Two cast halves of a small transceiver's case meet beside its optics, and the joint there must conduct along its whole length so that radio noise can't leave. One half carries an upright tongue 0.7 mm wide; the other has a flat recess whose bottom lies 0.6 mm above the tongue's top when the case is shut, and which offers 0.84 mm of width and 26.7 mm of length. The thin cover is held by screws only at its ends, so the seal should push on it as little as possible. Each case has one such joint on either side, which makes 100,000 seals a year, working at 0 to 70 °C.

Little force and full contact pull against each other, and the section settles it. The strip is a trapezium, 0.8 mm wide at the base and only 0.3 mm at the crest. The base gives the adhesive a hold in the recess; the crest meets the tongue. The adhesive must be an electrically conductive one, since it lies between the strip and the recess and an ordinary one would insulate the joint. First contact is 0.3 x 26 = 7.8 mm², against 18.2 mm² for a square strip, which would cover the tongue's full 0.7 mm, so it presses more lightly for the same squeeze.

It is 0.8 mm high and is squeezed to 0.6, or 25%. The crest may sit 0.2 mm off centre and still land wholly on the tongue. The material is silicone filled with nickel-graphite, extruded in this one section and cut to 26 mm, which leaves 0.7 mm of the recess's length free.

CAD program (CadQuery, mm):

```python
"""Seam gasket. Closes the seam beside the optics; its narrow crest presses lightly on the shell's tongue."""

import cadquery as cq

STRIP = 0.8
BEAD_L = 26
BEAD_CREST = 0.3
BEAD = [(-STRIP / 2, 0), (-BEAD_CREST / 2, -STRIP), (BEAD_CREST / 2, -STRIP), (STRIP / 2, 0)]

result = cq.Workplane("YZ").polyline(BEAD).close().extrude(BEAD_L)
```
